At each end of a robot's forearm a short piece connects the tube to a joint's port, and the same piece must serve both ends: 2,000 a year. Take the port's face as datum. The port has a 64 mm bore, 4.5 mm deep, and eight M3 x 12 hexagon screws with 7 mm washers already standing on a 74 mm circle, the first 22.5° from a radial key 3 mm wide and 6 mm long that stands 1.4 mm proud. A spanner reaches them only from the side. A rubber band 1.2 mm thick covers the first 16 mm, flush at 85 mm diameter. The tube, 85 mm outside and bored 80 mm for 31 mm, starts 27 mm from the port and is held by adhesive and two 5 mm pins, 15 mm inside it. Braking bends the piece with up to 250 Nm, and leads pass through.

Nothing on this piece is larger than the 85 mm tube it joins, and every main surface is round. It is turned from 6061-T6 tube, which saves a casting die and most of the boring.

The screws stand in the port beforehand, so the flange has keyholes open to its rim. It drops over the heads onto a 63.88 mm pilot and turns 9°; 0.3 mm seats then hold the washers. An 8.2 mm wide groove behind the flange admits the spanner.

That groove leaves the weakest ring, 66.3 mm outside and 59 mm inside. At 250 Nm it sees 250,000 / 10,670 = 23 MPa, far below the yield of 6061-T6. Past the groove the bore opens to 73 mm to save weight.

The spigot is 79.9 mm across and 30 mm long, for 0.05 mm of adhesive a side, with two reamed 5 mm holes for the pins. The collar is flush with the tube.

The part in CadQuery (millimetres):

```python
"""Forearm end."""

from math import cos, radians, sin
import cadquery as cq

CLEARANCE = 3.4
HEX_HEAD = (5.5, 2)  # ISO 4017: across flats, height
WASHER = (7, 0.5)  # ISO 10644, captive: diameter, thickness
TWIST, ENTRY_PLAY = 9, 0.4  # a flange goes on over its screws' heads and is turned home by so many degrees
HEAD_SINK, SEAT_PLAY = 0.3, 0.3  # each washer then sinks into a seat, so that the flange cannot turn back
KEY_PLAY, KEY_END_PLAY = 0.02, 0.4  # in the flange's slot: across, along
PILOT_LENGTH = 4
PORT_PLAY = 0.06
LEAD_IN = 0.5

flange_r = 42.5
band_wall = 1.2
link_band = 16  # length of the band at a link's end
flange_t = 6
bolt_count = 8
bolt_r = 37
key = (3, 6)  # DIN 6885 A, lying along the radius on the bolt circle: width, length
pilot_r = 32

BAND_SEAT = 2
FOREARM_TUBE = (85, 3)
SPIGOT_LENGTH = 30
SPIGOT_GAP = 0.05
TUBE_SEAT = 0.5
LINK_PIN = 5
FOREARM_COLLAR = 27


def polar(r, angle):
    return r * cos(radians(angle)), r * sin(radians(angle))


key_depth = key[0] / 2 + 0.1
neck_r = bolt_r - 0.7 * HEX_HEAD[0]  # the bottom of the groove in which a link's screw heads lie
link_flange_t = flange_t - WASHER[1] + HEAD_SINK
seat_r = flange_r - band_wall
port_r = pilot_r - PORT_PLAY
spigot_r = FOREARM_TUBE[0] / 2 - FOREARM_TUBE[1] + TUBE_SEAT - SPIGOT_GAP
r = FOREARM_TUBE[0] / 2

FOREARM_END_BORE = [(36.5, FOREARM_COLLAR + SPIGOT_LENGTH), (36.5, 23), (29.5, 16), (29.5, -PILOT_LENGTH)]

end = (
    cq.Workplane("XZ")
    .polyline([
        # pilot, flange, spanner groove and band seat; the flange's face is at 0
        (port_r - LEAD_IN, -PILOT_LENGTH), (port_r, -PILOT_LENGTH + LEAD_IN), (port_r, 0),
        (seat_r, 0), (seat_r, link_flange_t), (neck_r, link_flange_t),
        (neck_r, link_band - BAND_SEAT), (seat_r, link_band - BAND_SEAT), (seat_r, link_band),
        # collar
        (r, link_band), (r, FOREARM_COLLAR - LEAD_IN), (r - LEAD_IN, FOREARM_COLLAR),
        # the end that is bonded into an arm tube
        (spigot_r, FOREARM_COLLAR), (spigot_r, FOREARM_COLLAR + SPIGOT_LENGTH - 1),
        (spigot_r - 1, FOREARM_COLLAR + SPIGOT_LENGTH),
        *FOREARM_END_BORE,
    ])
    .close()
    .revolve(360, (0, 0, 0), (0, 1, 0))
)

# Keyholes whose wide ends, open to the rim, pass the screws' washers
entry = (
    cq.Workplane("XY")
    .moveTo(*polar(bolt_r + 10, TWIST))
    .slot2D(20 + WASHER[0] + ENTRY_PLAY, WASHER[0] + ENTRY_PLAY, TWIST)
    .extrude(link_flange_t)
)

# From each screw's place to its keyhole's wide end
half = CLEARANCE / 2
x, y = polar(bolt_r, TWIST)
dx, dy = polar(half, TWIST + 90)
curved_slot = (
    cq.Workplane("XY")
    .moveTo(bolt_r + half, 0)
    .threePointArc(polar(bolt_r + half, TWIST / 2), polar(bolt_r + half, TWIST))
    .threePointArc((x + dx, y + dy), polar(bolt_r - half, TWIST))
    .threePointArc(polar(bolt_r - half, TWIST / 2), (bolt_r - half, 0))
    .threePointArc((bolt_r, -half), (bolt_r + half, 0))
    .close()
    .extrude(link_flange_t)
)

washer_seat = (
    cq.Workplane("XY", origin=(bolt_r, 0, link_flange_t - HEAD_SINK))
    .circle((WASHER[0] + SEAT_PLAY) / 2)
    .extrude(2 * HEAD_SINK)
)

for k in range(bolt_count):
    angle = 360 * (k + 0.5) / bolt_count
    for tool in (entry, curved_slot, washer_seat):
        end = end.cut(tool.rotate((0, 0, 0), (0, 0, 1), angle))

# The key's slot, whose end clocks the flange
inner, outer = [bolt_r + side * (key[1] + KEY_END_PLAY - key[0] - KEY_PLAY) / 2 for side in (-1, 1)]
key_slot = (
    cq.Workplane("XY")
    .moveTo(inner, 0)
    .lineTo(outer, 0)
    .threePointArc(polar(outer, TWIST / 2), polar(outer, TWIST))
    .lineTo(*polar(inner, TWIST))
    .threePointArc(polar(inner, TWIST / 2), (inner, 0))
    .close()
    .offset2D((key[0] + KEY_PLAY) / 2, "arc")
    .extrude(key_depth)
)
end = end.cut(key_slot)

# Two cross pins, pressed into each spigot alone, back up the bond
pin_holes = (
    cq.Workplane("XZ", origin=(0, 0, FOREARM_COLLAR + SPIGOT_LENGTH / 2))
    .circle(LINK_PIN / 2)
    .extrude(r, both=True)
)
end = end.cut(pin_holes)

result = end
```
